- Holds down the free end of a drive motor in a golf trolley's chassis.
- Datum: floor under the rear axle; x rearward, y to the right, z up, mm. Sizes are for the right motor.
- Motor: can 72 across, wrapped in foam tape that is 1.4 thick when squeezed. Its axis passes x −143, y 75, z 114.5 and rises 12° toward the nose.
- The gearbox fixes the motor's other end and alone sets its alignment; the brace must not pull it out of line.
- Under the motor, two saddles in the chassis, at x −152 and −134, carry it through the same tape and take the foam's squeeze.
- Chassis: four bosses for 4.2 mm screws, x −152 and −134, y 23 and 127, top z 112.
- Load: half of a 1.8 kg motor at 5 g, 45 N upward.
- Damp, and warm from the motor.
- 4,000 a year; the same piece must serve the left motor, whose points all lie 150 further left.

The motor must be held but not aligned, so the brace is an arch that touches only the foam. Inside, it stands about 37.4 mm from the motor's axis, the can plus the squeezed tape, and the foam takes up small errors between gearbox and chassis.

Below the motor's middle the arch's sides run almost straight down, opening by less than a degree. This lets the mould open vertically with no slides, although the arch itself follows the 12° tilt. The left motor is only shifted, not mirrored, so one tool makes both.

The load of 45 N is small. A 3 mm wall in PP-GF30 and a 4 mm foot flange carry it, and the material stands the motor's warmth better than unfilled polypropylene. The flange is 33 x 115 mm, just enough to take four screws with material round them.

The part in FreeCAD (millimetres):

```python
"""Motor brace. Drawn over the right motor."""

import math
import FreeCAD as App
import Part
from FreeCAD import Vector


def tan(angle):
    return math.tan(math.radians(angle))


WALL_DRAFT = 1.5
CLEAR = {2.9: 3.2, 3.5: 3.9, 4: 4.5, 4.2: 4.6, 4.8: 5.3, 5: 5.5, 6: 6.6}
SIDES = (-1, 1)  # left, right
AXLE_Z = 125
DRIVE_Y, DRIVE_TILT = 75, 12
CENTRES = 40
FLANGE_X = -56
GASKET = 0.4
MOTOR_D = 72
MOTOR_LENGTH = 125
BRACE_X, BRACE_Z, BRACE_HALF, BRACE_WALL = (-152, -134), 112, 52, 3
TAPE_SQUEEZED = 1.4


def outline(corners, z):
    """A wire at height z through corners (x, y) or (x, y, radius)."""
    turns = []
    for before, here, after in zip(corners[-1:] + corners[:-1], corners, corners[1:] + corners[:1]):
        p = Vector(here[0], here[1], z)
        if len(here) < 3 or not here[2]:
            turns.append((p,))
            continue
        a, b = ((Vector(q[0], q[1], z) - p).normalize() for q in (before, after))
        half = a.getAngle(b) / 2
        reach = here[2] / math.tan(half)
        middle = (a + b).normalize() * (here[2] / math.sin(half) - here[2])
        turns.append((p + a * reach, p + middle, p + b * reach))
    edges = []
    for turn, following in zip(turns, turns[1:] + turns[:1]):
        if len(turn) > 1:
            edges.append(Part.Arc(*turn).toShape())
        if (following[0] - turn[-1]).Length > 1e-6:
            edges.append(Part.LineSegment(turn[-1], following[0]).toShape())
    return Part.Wire(edges)


def rectangle(x0, x1, y0, y1, r=0):
    return [(x0, y0, r), (x1, y0, r), (x1, y1, r), (x0, y1, r)]


def block(x0, x1, y0, y1, z0, z1, r=0, draft=0):
    """A block that has its sizes at z0 and narrows toward z1."""
    by = abs(z1 - z0) * tan(draft)
    near = outline(rectangle(x0, x1, y0, y1, r), z0)
    far = outline(rectangle(x0 + by, x1 - by, y0 + by, y1 - by, r - by if r else 0), z1)
    return Part.makeLoft([near, far], True, True)


def drive_frame(side):
    """On the rear axle's line, tilted with the drive; z points to the left on both sides."""
    turn = App.Rotation(Vector(1, 0, 0), 90) * App.Rotation(Vector(0, 0, 1), -DRIVE_TILT)
    return App.Placement(Vector(0, side * DRIVE_Y, AXLE_Z), turn)


def motor_frame(side):
    """On the motor's face, z along its shaft and y up."""
    turn = App.Rotation(Vector(0, 0, -1), Vector(0, 1, 0), Vector(1, 0, 0), "ZXY")
    return drive_frame(side) * App.Placement(Vector(FLANGE_X - GASKET, -CENTRES, 0), turn)


def brace_arch(grow):
    """Over the right motor's can, with walls straight down."""
    r = MOTOR_D / 2 + TAPE_SQUEEZED + grow
    profile = outline([(-r - 0.6, -30), (r + 0.6, -30), (r - 0.2, r, r - 1), (-r + 0.2, r, r - 1)], -MOTOR_LENGTH)
    arch = Part.Face(profile).extrude(Vector(0, 0, MOTOR_LENGTH - 40))
    return arch.transformed(motor_frame(1).toMatrix())


x0, x1 = BRACE_X[0] - 7, BRACE_X[1] + 7
brace = brace_arch(BRACE_WALL).common(block(x0, x1, 0, 150, BRACE_Z, 170, 0, WALL_DRAFT))
foot = block(x0 - 0.5, x1 + 0.5, DRIVE_Y - BRACE_HALF - 5.5, DRIVE_Y + BRACE_HALF + 5.5, BRACE_Z, BRACE_Z + 4, 4, WALL_DRAFT)
brace = brace.fuse(foot).removeSplitter()
brace = brace.cut(brace_arch(0))
holes = [
    Part.makeCylinder(CLEAR[4.2] / 2, 6, Vector(x, DRIVE_Y + k * BRACE_HALF, BRACE_Z - 1))
    for x in BRACE_X for k in SIDES
]
brace = brace.cut(holes).removeSplitter()

result = brace
Part.show(result)
```
